This part is the cross of a walking robot's ankle: it pitches on the shin, and the foot rolls on it by ±20°. Datum: where both axes cross; y back, z up.

- Shin eye, 18 mm wide, on an 8 mm cross pin. Spherical bearings 8 x 16 x 8 mm, outer rings 5 mm wide, are centred 17 mm to each side.
- Roll drive's flange at y = -37, facing back: 10 mm pilot, three M4 on 20 mm, three 4 mm pins on 18 mm.
- An 8 mm pin on the roll axis carries the foot's heel bearing, from y = 76 to 84.
- A pushrod's 10 mm stud with an M3 screw stands inboard at y = 40.4, z = -11.6, on a face 19.5 mm from the middle. It carries 1.8 kN.
- Foot plate at z = -32. On it stands the heel bearing's post, whose own foot is 28 mm wide and reaches forward to y = 68, with its top at z = -24.
- Roll torque 40 N m.
- The same piece fits left and right; 100 a year.

The shin has to pass through the middle while the roll axis runs from end to end, so the part is a long closed frame. It is 112 mm long and 39 mm wide, milled from 7075.

The slot is 26 mm wide at the shin and 20 mm behind it, where thicker cheeks hold the stud. Each bearing sits in a 16 mm seat, 5 mm deep, bored from outside. Stud seats on both cheeks let one piece serve either leg.

In front, a 7 mm wall lies on the drive's flange. Its M4 screws can only be reached along the roll axis, so their 8 mm counterbores run on through the rear bridge as a way for the driver. The bridge is 10 mm thick and grips the heel pin between those holes.

The underside reaches z = -21.6. At 20° of roll its edge drops to 21.6 cos 20° + 19.5 sin 20° = 27 mm, which leaves 5 mm over the foot plate. The tightest spot is over the foot of the heel bearing's post: at y = 68 the underside is at z = -17.2, and its edge drops to 17.2 cos 20° + 19.5 sin 20° = 22.8 mm, which leaves 1.2 mm.

The part in FreeCAD (millimetres):

```python
"""Ankle yoke. Pitches on the shin. In front it holds the output of the roll unit, which rides on the foot; behind, a pin for the heel's bearing."""

import math
import FreeCAD as App
import Part
from FreeCAD import Vector

BOND = 0.02  # on the seat of a spherical bearing that is set in retaining compound
SLIP, GRIP = 0.02, 0.02  # on a reamed hole that goes over a dowel; off one that holds it
LEAD_IN = 0.4
CLEARANCE = {2: 2.4, 2.5: 2.9, 3: 3.4, 4: 4.5, 5: 5.5, 6: 6.6}
COUNTERBORE = {3: 6.5, 4: 8, 5: 9.5}
SMALL = dict(
    rise=7, spigot=10, out_screw=4, out_circle=20, out_angles=(60, 180, 300), out_web=4,
    pin=4, pin_circle=18)
ANKLE_STUD = dict(d=10, seat=5, screw=3, tip=10)
ANKLE_BEARING = dict(bore=8, outer=16, ball_w=8, ring_w=5, shoulder=13)  # GE 8 C, one in each cheek of the yoke
ANKLE_CRANK, ANKLE_LEVER_DROP = 42, 16
YOKE_W, YOKE_SLOT, YOKE_TAIL, YOKE_H, YOKE_WALL = 19.5, 13, 10, 15, 7
YOKE_BRIDGE, BRIDGE_Z = (65, 75), (-16, 10)  # it closes the yoke and carries the heel bearing's pin
FOOT_FACE = -44


def polar(r, angle):
    return r * math.cos(math.radians(angle)), r * math.sin(math.radians(angle))


def circle_of(d, angles, y):
    """Points on a bolt circle round the Y axis; the angles start at +Z and go towards +X."""
    spots = [polar(d / 2, a) for a in angles]
    return [Vector(x, y, z) for z, x in spots]


def outline(*corners):
    """A face inside a taut band laid anticlockwise round circles (x, y, r): no r is a sharp corner."""
    rounds = [(Vector(c[0], c[1], 0), c[2] if len(c) > 2 else 0) for c in corners]
    runs = []
    for (a, ra), (b, rb) in zip(rounds, rounds[1:] + rounds[:1]):
        way = math.atan2(b.y - a.y, b.x - a.x) + math.asin((ra - rb) / (b - a).Length)
        out = Vector(math.sin(way), -math.cos(way), 0)
        runs.append((a + out * ra, b + out * rb, b, rb, out))
    edges = []
    for (start, end, centre, r, out), (onward, _, _, _, turned) in zip(runs, runs[1:] + runs[:1]):
        edges.append(Part.LineSegment(start, end).toShape())
        if r:
            middle = centre + (out + turned).normalize() * r
            edges.append(Part.Arc(end, middle, onward).toShape())
    return Part.Face(Part.Wire(edges))


def oblong(x0, x1, y0, y1, radius):
    x0, x1, y0, y1 = x0 + radius, x1 - radius, y0 + radius, y1 - radius
    return outline((x0, y0, radius), (x1, y0, radius), (x1, y1, radius), (x0, y1, radius))


def slot(face, low, high):
    """A cutter from a face in XY, between two heights."""
    return face.translated(Vector(0, 0, low)).extrude(Vector(0, 0, high - low))


def plain_holes(part, mouths, inward, d, depth, lead=0.0):
    for mouth in mouths:
        if lead:
            part = part.cut(Part.makeCone(d / 2 + lead, d / 2, lead, mouth, inward))
        part = part.cut(Part.makeCylinder(d / 2, depth - lead, mouth + inward * lead, inward))
    return part


def counterbored_holes(part, seats, inward, m, web, above):
    """From the seats of the screws' heads: a web under them, a counterbore above."""
    part = plain_holes(part, [s - inward * above for s in seats], inward, COUNTERBORE[m], above)
    return plain_holes(part, seats, inward, CLEARANCE[m], web)


def seat_floor(size, inside):
    """x of the shoulder under a spherical bearing's outer ring, where its ball begins at x = inside."""
    return inside + (size["ball_w"] - size["ring_w"]) / 2


def fork_seats(part, size, inside, outside):
    """A seat in each cheek of a fork, open to the outside. They are bored from two sides; the spherical bearings line themselves up."""
    seat, deep = size["outer"] + BOND, outside - seat_floor(size, inside)
    part = plain_holes(part, [Vector(outside, 0, 0)], Vector(-1, 0, 0), size["shoulder"], 2 * outside)
    for side in (-1, 1):
        part = plain_holes(part, [Vector(side * outside, 0, 0)], Vector(-side, 0, 0), seat, deep, LEAD_IN)
    return part


def stud_seats(part, mouths, inward, stud, thread):
    """The fitted seat of a link's stud, and the thread under it."""
    part = plain_holes(part, mouths, inward, stud["d"], stud["seat"], LEAD_IN)
    return plain_holes(part, [p + inward * stud["seat"] for p in mouths], inward, stud["screw"], thread)


def output_seat(part, u, face, thick, web):
    """The pilot bore, dowel holes and screw holes of a link that lies on the output flange of a unit, from y = face on."""
    deep = thick if thick <= 20 else 12
    back = Vector(0, 1, 0)
    part = plain_holes(part, [Vector(0, face, 0)], back, u["spigot"], deep, LEAD_IN)
    part = plain_holes(part, circle_of(u["pin_circle"], (0, 120, 240), face), back, u["pin"] + SLIP, deep, LEAD_IN)
    seats = circle_of(u["out_circle"], u["out_angles"], face + web)
    return counterbored_holes(part, seats, Vector(0, -1, 0), u["out_screw"], web, thick - web)


HEEL_LEVER = polar(ANKLE_CRANK, -ANKLE_LEVER_DROP)

front, (slot_end, rear), (low, high) = FOOT_FACE + SMALL["rise"], YOKE_BRIDGE, BRIDGE_Z

# The side view is drawn in (y, z) and extruded along X
side_view = outline((front, -YOKE_H), (*HEEL_LEVER, ANKLE_STUD["tip"]), (rear, low), (rear, high), (0, 0, YOKE_H), (front, YOKE_H))
upright = App.Placement(Vector(-YOKE_W, 0, 0), App.Rotation(Vector(1, 1, 1), 120))
yoke = side_view.transformed(upright.toMatrix()).extrude(Vector(2 * YOKE_W, 0, 0))

yoke = yoke.cut(slot(oblong(-YOKE_SLOT, YOKE_SLOT, front + YOKE_WALL, 36, 5.5), -30, 30))
yoke = yoke.cut(slot(oblong(-YOKE_TAIL, YOKE_TAIL, 0, slot_end, 5.5), -30, 30))
yoke = output_seat(yoke, SMALL, front, rear - front, SMALL["out_web"])  # the counterbores run through the bridge, for the driver
yoke = fork_seats(yoke, ANKLE_BEARING, YOKE_SLOT, YOKE_W)
for side in (-1, 1):
    yoke = stud_seats(yoke, [Vector(side * YOKE_W, *HEEL_LEVER)], Vector(-side, 0, 0), ANKLE_STUD, YOKE_W - YOKE_TAIL - ANKLE_STUD["seat"])
yoke = plain_holes(yoke, [Vector(0, rear, 0)], Vector(0, -1, 0), ANKLE_BEARING["bore"] - GRIP, rear - slot_end + 1, LEAD_IN)

result = yoke.removeSplitter()
Part.show(result)
```
